We need the strut that carries force from a powered knee joint down to the back of the right ankle. Take the knee axis as origin, x to the rear, y away from the leg, z up, all in mm.

At the top it lies on the joint's flat face at y = −13, and a block clamps it from the leg side. Two M5 screws pass at (x, z) = (−43.6, −73.3) and (−29.5, −111.8), and two 6 mm dowels at (−68.7, −80.3) and (−18.5, −110). At the bottom the ankle cuff's carrier, z −322 to −358, bears against its front at x = 54, with M5 threads at y −68 and −108, z −340. The ankle pushes 253 N rearward at y = −88, z = −389. The padded calf reaches back to x = 58 near z = −100 and thins to x = 44 at the ankle. Outdoor use, 150 a year.

The strut starts beside the leg and must end behind it, so one plate with a single 90° bend does the job. I use 6 mm 7075: laser-cut and bent annealed, under a radius punch, then hardened to T6, straightened, and drilled and reamed in a jig, since bending and quenching would shift holes made earlier.

The upright part stands edge-on to the ankle's push, where a plate is stiff. It is 52 mm wide at the joint. The bend begins below z = −200, clear of the thick of the calf, and both edges wind down round it into a 36 mm high tail with no notch. Its inner radius is 36 mm, six thicknesses. Already hardened to T6, this plate may crack below about eight, or 48 mm, so it must be bent annealed, where six are ample.

The push turns the top joint with 253 N × 0.294 m = 74 N m. The dowels, 58 mm apart, take 1.3 kN each in 6.03 mm holes, which is 36 MPa on the plate. The screws get 5.5 mm clearance holes. Twist under load is the soft direction, and is to be measured.

The model, in FreeCAD:

```python
"""Right shin blade."""

import math
import FreeCAD as App
import Part
from FreeCAD import Vector

CLEAR = {2: 2.2, 2.5: 2.8, 3: 3.4, 4: 4.5, 5: 5.5}
NOSE_ANGLE = 20
NOSE_FOOT = -106
KNUCKLE_HALF = 13
CLAMP_SCREWS = [(-66, -54), (-66, -95)]
BLADE_DOWELS = [(-92, -52), (-55, -97)]  # they pass the blade's 75 N m with 1.3 kN each
BLADE_DOWEL_SLIP = 6.03
BLADE_T, BLADE_BEND_X, BLADE_BEND_R, BLADE_END_Y = 6, 18, 39, 122  # it twists 4 degrees at peak torque; the bend's inner radius is 6 thicknesses
BLADE_U, BLADE_TOP = (-100, -48), -44
BLADE_WAIST, BLADE_BEND_Z, BLADE_TAIL, BLADE_TIP = (12, -178), (-316, -200), (-358, -322), 24
BLOCK_Y = KNUCKLE_HALF + BLADE_T
CARRIER_SCREWS = [(-20, -340), (20, -340)]
ANKLE = ((-17, 88), (34, 20), 44)


def turned(x, y, angle):
    c, s = math.cos(math.radians(angle)), math.sin(math.radians(angle))
    return x * c - y * s, x * s + y * c


def nose(u, v, radius=0):
    """A corner u across the blade's top and v up along it, turned by NOSE_ANGLE into x, z."""
    return (*turned(u, v, NOSE_ANGLE), radius)


def outline(y, *corners):
    """A face at y, with corners (x, z, radius)."""
    points = [Vector(x, y, z) for x, z, _ in corners]
    bends = []
    for k, (_, _, radius) in enumerate(corners):
        p = points[k]
        if not radius:
            bends.append((p, p, p))
            continue
        back = (points[k - 1] - p).normalize()
        ahead = (points[(k + 1) % len(points)] - p).normalize()
        half = back.getAngle(ahead) / 2
        reach = radius / math.tan(half)
        middle = p + (back + ahead).normalize() * (radius / math.sin(half) - radius)
        bends.append((p + back * reach, middle, p + ahead * reach))
    edges = []
    for k, (start, middle, end) in enumerate(bends):
        if corners[k][2]:
            edges.append(Part.Arc(start, middle, end).toShape())
        edges.append(Part.LineSegment(end, bends[(k + 1) % len(bends)][0]).toShape())
    return Part.Face(Part.Wire(edges))


def holes(places, way, d, depth):
    """Drills that go down from each place, against way."""
    return [Part.makeCylinder(d / 2, depth, place, way * -1) for place in places]


def inward(points, y):
    return [Vector(p[0], y, p[1]) for p in points]


BLADE_Y = KNUCKLE_HALF + BLADE_T / 2
BEND_Y = BLADE_Y + BLADE_BEND_R
BLADE_BACK = BLADE_BEND_X + BLADE_BEND_R + BLADE_T / 2
TAIL_SCREWS = [Vector(BLADE_BACK, ANKLE[0][1] + y, z) for y, z in CARRIER_SCREWS]


def bend_section(s, edge, waste):
    """A wire across the bend, s along its middle, between the heights edge and waste; it always runs the same way round."""
    angle = s / BLADE_BEND_R
    first, second = BLADE_BEND_R - BLADE_T, BLADE_BEND_R + BLADE_T
    if waste < edge:
        first, second = second, first
    points = [Vector(BLADE_BEND_X + r * math.sin(angle), BEND_Y - r * math.cos(angle), z)
              for r, z in ((first, edge), (first, waste), (second, waste), (second, edge))]
    return Part.makePolygon(points + points[:1])


def make_left_shin_blade():
    (foot, tail_top), (bend_foot, bend_top) = BLADE_TAIL, BLADE_BEND_Z

    plate = outline(KNUCKLE_HALF, (BLADE_BEND_X, bend_foot, 0), (4, -274, 400), nose(BLADE_U[0], NOSE_FOOT - 20, 400),
                    nose(BLADE_U[0], BLADE_TOP, 5), nose(BLADE_U[1], BLADE_TOP, 5),
                    (*BLADE_WAIST, 500), (BLADE_BEND_X, bend_top, 0)).extrude(Vector(0, BLADE_T, 0))

    section = [Vector(BLADE_BEND_X, y, z) for y, z in ((KNUCKLE_HALF, foot), (BLOCK_Y, foot), (BLOCK_Y, -40), (KNUCKLE_HALF, -40))]
    bend = Part.Face(Part.makePolygon(section + section[:1])).revolve(Vector(BLADE_BEND_X, BEND_Y, 0), Vector(0, 0, 1), 90)
    # both edges wind down round the bend and run out level, with no notch, into the tail behind the ankle
    for first, last, long, waste in ((bend_top, tail_top, BLADE_BEND_R * math.pi / 2, -30), (bend_foot, foot - 0.5, BLADE_TIP, foot - 5)):
        wires = [bend_section(long * k / 8, last + (first - last) * (1 - k / 8) ** 2, waste) for k in range(9)]
        bend = bend.cut(Part.makeLoft(wires, True, False, False, 8))

    tail = Part.makeBox(BLADE_T, BLADE_END_Y - BEND_Y, tail_top - foot, Vector(BLADE_BACK - BLADE_T, BEND_Y, foot))
    tail = tail.makeFillet(8, [e for e in tail.Edges
                               if abs(e.CenterOfMass.y - BLADE_END_Y) < 0.01 and abs(e.CenterOfMass.x - (BLADE_BACK - BLADE_T / 2)) < 0.01])

    blade = plate.multiFuse([bend, tail]).removeSplitter()
    drills = holes(inward([nose(*p) for p in CLAMP_SCREWS], BLOCK_Y), Vector(0, 1, 0), CLEAR[5], BLADE_T)
    drills += holes(inward([nose(*p) for p in BLADE_DOWELS], BLOCK_Y), Vector(0, 1, 0), BLADE_DOWEL_SLIP, BLADE_T)
    drills += holes(TAIL_SCREWS, Vector(1, 0, 0), CLEAR[5], BLADE_T)
    for drill in drills:
        blade = blade.cut(drill)
    return blade


piece = make_left_shin_blade()

result = piece.mirror(Vector(0, 0, 0), Vector(0, 1, 0))
Part.show(result)
```
